A rubber sheet 2.5 mm thick wipes the centre roller of a lathe steady rest, and this part holds that sheet down on the nose of the slide, out in the chips and coolant. The nose is 72 x 59.9 mm with four M4 threads at 29.5 and 23.5 mm from its centre; the roller is 65 mm across and 24 mm wide, its axis lies 23.5 mm behind the nose face, and the rubber's own opening is 44 x 24.6 mm. The work touches the roller 9 mm in front of the nose, so nothing else may reach that far; 200 a year.

Stainless 304 sheet of 1.5 mm stands up to coolant and presses the rubber evenly between four screws. With the rubber it makes 4 mm, and the M4 button heads add 2.2 mm, so 2.8 mm stays free before the work.

The plate measures 71.6 x 59.6 mm, just inside the nose. Its window is 51 x 32 mm, about 3.5 mm larger than the rubber's opening on every side. That leaves a free lip to bend against the roller, while the steel stays 4 mm from the roller's sides.

Laser cutting needs no tool for this outline, and tumbling takes off the burr. Two 2 mm holes lie between the screws.

CAD program (build123d, mm):

```python
"""Nose plate."""

from build123d import *

CLEAR = {3: 3.4, 4: 4.5, 6: 6.6, 8: 9}
ARM_HALF = 29.8
GUIDE_Y = 36
WIPER_PLATE_T = 1.5
DOT_D = 2
WINDOW_HALF = (25.5, 16)
PLATE_SCREW_Z = 23.5
NOSE_SCREW_Y = 29.5


def pair(points):
    """Each point and its mirror image across the X axis."""
    return [(x, side * y) for x, y in points for side in (1, -1)]


def four(x, y):
    return [(a * x, b * y) for a in (1, -1) for b in (1, -1)]


NOSE_SCREWS = four(NOSE_SCREW_Y, PLATE_SCREW_Z)


def span(size):
    return (-size / 2, size / 2)


xs = span(2 * GUIDE_Y - 0.4)
ys = span(2 * ARM_HALF)
thickness = WIPER_PLATE_T
screws = NOSE_SCREWS
screw_d = 4
window = WINDOW_HALF
dots = pair([(0, PLATE_SCREW_Z)])
shift = 0

with BuildPart() as sheet:
    with BuildSketch():
        with Locations((sum(xs) / 2, sum(ys) / 2)):
            RectangleRounded(xs[1] - xs[0], ys[1] - ys[0], 0.5)
        if window:
            with Locations((shift, 0)):
                RectangleRounded(2 * (window[0] + shift), 2 * window[1], 0.3, mode=Mode.SUBTRACT)
        with Locations(screws):
            Circle(CLEAR[screw_d] / 2, mode=Mode.SUBTRACT)
        if dots:
            with Locations(dots):
                Circle(DOT_D / 2, mode=Mode.SUBTRACT)
    extrude(amount=thickness)

result = sheet.part
```
